Cables to a welding robot's wrist climb through a cast duct on the side of the elbow, and this part closes its open face against spatter and knocks. Taking the lower of two M4 threads as datum, the upper one is 51 mm forward and 83 mm up, and both are 10 mm deep. The machined face around the duct spans 87 mm forward to 27 mm back and 38 mm down to 96 mm up, with a hollow rear edge. The cable channel runs through points 17 forward and 12 down, 37 forward and 14 up, and 55 forward and 57 up; it is 20, 34 and 26 mm wide there. Slack cable needs 14 mm of room beyond the face. Users open it for cable changes, it is in plain view, and 1,500 are needed a year.

A curved outline, a raised middle and 1,500 pieces a year point to a reusable steel mould. Gravity die casting in A356 gives a tough shell that stands knocks and takes paint.

The cover has two steps. A 6 mm flange follows the duct's outline, and a crown rises to 22 mm over the channel. The room inside is 16 mm deep, which gives the cables their 14 mm, under a 6 mm roof. Its sides close in by 2 mm over 20 mm of height, so the casting draws off a solid core. The joint face carries 3 mm of stock and is milled flat to meet the duct.

The M4 screws go through the crown. Counterbores, 8 mm wide and 10 mm deep, sink their heads out of the spatter and leave 12 mm under them, so M4 × 20 screws enter the threads by 8 mm.

The model, in CadQuery:

```python
"""Duct cover. The origin lies 49 mm behind and 110 mm below the lower thread, and 98 mm in from the duct's face; -x is forward, +z up and -y out of the face."""

import math
import cadquery as cq

STOCK = 3  # on cast faces that are machined


def side(y):
    """The plane of a side view: sketches are in x and z, and it looks to the left."""
    return cq.Workplane("XZ", origin=(0, y, 0))


def polar(radius, angle, centre=(0, 0)):
    return (centre[0] + radius * math.cos(math.radians(angle)), centre[1] + radius * math.sin(math.radians(angle)))


def band(y, circles, grow=0):
    """The outline of a band laid anticlockwise round circles (x, y, radius); a negative radius is a hollow."""
    circles = [(x, z, radius + grow) for x, z, radius in circles]
    spans = []
    for a, b in zip(circles, [*circles[1:], circles[0]]):
        normal = math.degrees(math.atan2(b[1] - a[1], b[0] - a[0]) - math.acos((a[2] - b[2]) / math.dist(a[:2], b[:2])))
        spans.append((polar(a[2], normal, a), polar(b[2], normal, b)))
    outline = side(y).moveTo(*spans[0][0])
    for (_, end), (following, _) in zip(spans, [*spans[1:], spans[0]]):
        outline = outline.lineTo(*end).tangentArcPoint(following, relative=False)
    return outline.close().val()


def loft(*outlines):
    return cq.Workplane(obj=cq.Solid.makeLoft(list(outlines), True))


DUCT_COVE = (85, 225)  # the centre of the hollow back that both steps of the cover follow
DUCT = [(-110, 180, 26), (-88, 122, 29), (-66, 78, 6), (-28, 116, 6), (*DUCT_COVE, -150), (-78, 195, 11)]
DUCT_ROOM = [(-104, 167, 13), (-86, 124, 17), (-66, 98, 10)]
DUCT_FACE, DUCT_SCREWS = -98, [(-100, 193), (-49, 110)]
DUCT_COVER_HEIGHT, DUCT_COVER_FLANGE = 22, 6
DUCT_CROWN = [(-104, 180, 21), (-82, 122, 23), (-66, 87, 6), (-42, 112, 6), (*DUCT_COVE, -163), (-89, 193, 8)]

step, top = DUCT_FACE - DUCT_COVER_FLANGE, DUCT_FACE - DUCT_COVER_HEIGHT

crown = (
    loft(band(step + 1, DUCT_CROWN, 0.8), band(top, DUCT_CROWN, -0.5))
    .faces("<Y").edges().fillet(3)
)
casting = (
    loft(band(DUCT_FACE + STOCK, DUCT, 0.1), band(step, DUCT, -0.3))
    .faces("<Y").edges().fillet(2.5)
    .union(crown)
)
room = loft(band(DUCT_FACE + STOCK + 1, DUCT_ROOM), band(top + 6, DUCT_ROOM, -2))
face_stock = side(DUCT_FACE).center(-80, 136).rect(130, 152).extrude(-(STOCK + 1))

result = (
    casting.cut(room)
    .cut(face_stock)
    .copyWorkplane(side(top))
    .pushPoints(DUCT_SCREWS)
    .cboreHole(4.5, 8, 10)
)
```
